- One of two screws that hold a sprung heat sink on a server card's processor. The spring, and not the tightening torque, must set the load.
- Datum: the nut's end face, where the screw stops, z 0, positive toward the head.
- Nut: M3, thread from z −0.7 to −4.1, behind a plain 3.1 lead-in.
- Sink base from z 2.17 to 4.17, with a 4.3 hole.
- Spring on the base: 5.9 outside, 4.5 inside, to be held at 6.5 long, where it pushes with 16 N.
- The slot round the spring is 8 wide. Nothing may pass z 13.5.
- Screw and spring must stay in the sink when it is taken off; a DIN 6799 clip of size 3.2, 0.6 thick, is available for that.
- 100,000 a year.

The shoulder's length does the work here. It must reach from the stop to the top of the compressed spring: 4.17 + 6.5 = 10.67 mm. However hard the screw is tightened, the spring keeps that length and its 16 N.

The shoulder is 4.0 mm thick, which slides in the sink's 4.3 mm hole and inside the spring. The head, 6.5 mm across and 2 mm high, covers the spring, clears the slot and ends at z 12.67. A 2.5 mm hexagon socket drives it from above, as the slot leaves no room for a spanner.

Below the shoulder, 4 mm of M3 reaches past the nut's lead-in. Less the tip's chamfer, 3 mm of thread carries, one diameter.

The clip's groove lies from z 0.9 to 1.55. With the screw home, the clip hangs at least 0.6 mm below the sink and takes no load; with the screw out, it catches under the sink.

C10C steel is cold headed in two blows, then thread and groove are rolled and the screw is blackened.

The part in FreeCAD (millimetres):

```python
"""Shoulder screw."""

import math

import FreeCAD as App
import Part
from FreeCAD import Vector

CARD_T = 1.57
PLATE_T = 0.8
FILM_T = 0.25
SINK_THREAD = 3
NUT_L = 3.5
CHIP_H = 2.6
PAD_T = 0.5
PAD_SQUEEZE = 0.05
SINK_BASE = 2
SPRING_L = 6.5
SHOULDER_D, SCREW_HEAD_D, SCREW_HEAD_H, SCREW_TIP_L, HEX_AF, HEX_DEPTH = 4, 6.5, 2, 4, 2.5, 1.4
GROOVE_D = 3.2
GROOVE_W = 0.65
GROOVE_Z = 0.9
SINK_Z = CARD_T + CHIP_H + PAD_T - PAD_SQUEEZE
NUT_Z = -FILM_T - PLATE_T
SHOULDER_L = SINK_Z + SINK_BASE + SPRING_L - (NUT_Z + NUT_L)

top = SHOULDER_L + SCREW_HEAD_H


def circles(shape, d, z):
    """Circular edges of diameter d at height z."""
    return [
        e
        for e in shape.Edges
        if isinstance(e.Curve, Part.Circle)
        and abs(e.Curve.Radius - d / 2) < 1e-4
        and abs(e.Curve.Center.z - z) < 1e-4
    ]


tip = Part.makeCylinder(SINK_THREAD / 2, SCREW_TIP_L, Vector(0, 0, -SCREW_TIP_L))
shoulder = Part.makeCylinder(SHOULDER_D / 2, SHOULDER_L)
head = Part.makeCylinder(SCREW_HEAD_D / 2, SCREW_HEAD_H, Vector(0, 0, SHOULDER_L))

screw = tip.multiFuse([shoulder, head]).removeSplitter()
screw = screw.makeFillet(0.2, circles(screw, SHOULDER_D, SHOULDER_L))
screw = screw.makeFillet(0.4, circles(screw, SCREW_HEAD_D, top))
screw = screw.makeChamfer(0.3, circles(screw, SINK_THREAD, -SCREW_TIP_L))

groove = Part.makeCylinder(SHOULDER_D, GROOVE_W, Vector(0, 0, GROOVE_Z)).cut(
    Part.makeCylinder(GROOVE_D / 2, GROOVE_W, Vector(0, 0, GROOVE_Z))
)

hex_r = HEX_AF / 2 / math.cos(math.pi / 6)
hex_points = [
    Vector(hex_r * math.cos(i * math.pi / 3), hex_r * math.sin(i * math.pi / 3), top)
    for i in range(6)
]
hex_socket = Part.Face(Part.makePolygon(hex_points + hex_points[:1])).extrude(
    Vector(0, 0, -HEX_DEPTH)
)

result = screw.cut(groove).cut(hex_socket)
Part.show(result)
```
